A cart's emergency stop must be easy to hit from above and from the front, yet must not be the first thing a passing trolley catches. Design the floor and sides of the niche it stands in; a flat plate closes the back.

Origin: the foremost point of the top rim, on the centreline.

- Rim: 1.2 mm steel, its top at the origin's height. Front wall: 1.2 mm steel, bowed to a 900 mm outer radius. Both are cut to suit.
- A tube under the rim crosses 75 mm behind the origin.
- Stop: upright in a 22.3 mm hole. Its head is 40 mm in diameter and 25 mm high above the seat; body and plug take 44 mm below.
- The head stays below the rim and behind the front wall, with at least 12 mm round it for gloved fingers to twist it free.
- Hands strike it with about 100 N.
- Make 200 a year, painted with the body.

Room for fingers sets the width: 40 mm of head plus 14 mm each side makes 68 mm inside. The floor lies 32 mm below the rim's top, so the 25 mm head ends 7 mm under it.

The niche is 72 mm deep, which leaves the back plate room ahead of the tube. The hole is 34 mm ahead of that plate: 14 mm behind the head for fingers, and 18 mm from the head to the foremost point of the front.

Floor and sides are one channel in 1.2 mm DC01, with two bends of 4 mm inside radius. The sides end under the rim and are welded there. The front edge is cut to the bow, so it meets the inside of the front wall without a gap to fill.

With the sides, the wall and the back plate welded round it, the floor is held on all four edges when the button is struck.

The model, in FreeCAD:

```python
"""Stop pocket. Floor and sides of the notch for the stop button; its front edge follows the bow.

The front is toward -y. y = 0 is the middle of the cart, 380 mm behind the brief's origin; z = 0 is the floor's underside, 33.2 mm below it.
"""

import math

import FreeCAD as App
import Part
from FreeCAD import Vector

LENGTH = 760
RIM_Z = 455
SKIN = 1.2
BOW_R = 900
BOW_Y = BOW_R - LENGTH / 2
NOTCH_W, NOTCH_DEPTH, NOTCH_Z, NOTCH_R, STOP_Y = 68, 72, 423, 4, -342
BUTTON_HOLE = 22.3  # IEC 60947-5-1
AHEAD = Vector(0, -1, 0)


def folded(y, side, half, low, high, r):
    """The edges of one face of the bent sheet, from the top at side (-1 or 1) across to the other top, with corners of radius r."""
    k = r * (1 - math.sqrt(0.5))
    a, b = side * half, -side * half
    return [
        Part.LineSegment(Vector(a, y, high), Vector(a, y, low + r)).toShape(),
        Part.Arc(Vector(a, y, low + r), Vector(a - side * k, y, low + k), Vector(a - side * r, y, low)).toShape(),
        Part.LineSegment(Vector(a - side * r, y, low), Vector(b + side * r, y, low)).toShape(),
        Part.Arc(Vector(b + side * r, y, low), Vector(b + side * k, y, low + k), Vector(b, y, low + r)).toShape(),
        Part.LineSegment(Vector(b, y, low + r), Vector(b, y, high)).toShape(),
    ]


half, high = NOTCH_W / 2 + SKIN, RIM_Z - NOTCH_Z
back = NOTCH_DEPTH - LENGTH / 2

edges = folded(back, -1, half, 0, high, NOTCH_R + SKIN)
edges.append(Part.LineSegment(Vector(half, back, high), Vector(half - SKIN, back, high)).toShape())
edges += folded(back, 1, half - SKIN, SKIN, high, NOTCH_R)
edges.append(Part.LineSegment(Vector(SKIN - half, back, high), Vector(-half, back, high)).toShape())
section = Part.Face(Part.Wire(edges))

part = section.extrude(AHEAD * NOTCH_DEPTH)
part = part.common(Part.makeCylinder(BOW_R - SKIN, 4 * high, Vector(0, BOW_Y, -2 * high)))
part = part.cut(Part.makeCylinder(BUTTON_HOLE / 2, 3 * SKIN, Vector(0, STOP_Y, -SKIN)))

result = part.removeSplitter()
Part.show(result)
```
